A block on the end of a pull rod takes the push of two levers, one on each side.

- Datum: the rod's shoulder, against which the block seats; distances run rearward along the rod.
- Rod: waisted to 10.6 mm for the first 11.5 mm, then M12 x 1 up to 24 mm.
- Levers: each carries a roller, 9.5 mm in diameter and 15 mm long, with its centre at 8.5 mm. During the stroke the centres move from 10.5 to 15.7 mm off the rod's axis; the block must let them.
- Load: 6 kN rearward from each roller, 12 kN in the rod.
- Room: a fork 36 mm wide; lever plates 15.5 mm apart above and below.
- Grease and filings.
- Yearly need: 30,000.

The rollers must push the block straight back yet drift 5.2 mm sideways, so each runs in a notch open to the side. The notches are 9.7 mm wide, 0.2 mm over the roller, with round roots.

The block is 35 x 15 mm, which clears the fork and the lever plates and is a size of drawn flat bar. Sawing off 24 mm leaves only drilling, tapping and the two notches. At the end of the stroke each roller still bears 1.8 mm inside the block's edge.

The notches break into the bore beside the rod's waist, so the thread can't sit there. The first 12 mm are bored to 12.5 mm and the last 12 mm are tapped. Behind the notches 10.6 mm of metal carries the bending. The peak is estimated at 580 MPa, still to be tested, so the steel is hardened and tempered 42CrMo4, zinc plated.

The part in CadQuery (millimetres):

```python
"""Crosshead. x runs rearward from the rollers' centres, which lie 8.5 mm behind the rod's shoulder."""

import cadquery as cq

PLAY = 0.1
ROLLER_D = 9.5
SHORT_ARM = 14.5
CROSS_W, CROSS_T, CROSS_R, CROSS_FRONT, CROSS_REAR = 35, 15, 0.5, 8.5, 15.5
NOTCH_W, CROSS_BORE, CROSS_BORE_L = ROLLER_D + 2 * PLAY, 12.5, 12  # the rod's thread lies behind the notches
EAR_Y = 25
ROD_THREAD = 12
NOTCH_Y = EAR_Y - SHORT_ARM - 4 * PLAY


def both_sides(points):
    return [*points, *[(x, -y) for x, y in reversed(points)]]


notches = (
    cq.Workplane("XY")
    .pushPoints(both_sides([(0, NOTCH_Y + CROSS_W / 2)]))
    .slot2D(CROSS_W + NOTCH_W, NOTCH_W, 90)
    .extrude(CROSS_T, both=True)
)

block = (
    cq.Workplane("YZ", origin=(-CROSS_FRONT, 0, 0))
    .rect(CROSS_W, CROSS_T)
    .extrude(CROSS_FRONT + CROSS_REAR)
    .edges("|X")
    .fillet(CROSS_R)
    .cut(notches)
    .faces("<X")
    .workplane(origin=(-CROSS_FRONT, 0, 0))
    .cboreHole(ROD_THREAD, CROSS_BORE, CROSS_BORE_L)
)

result = block
```
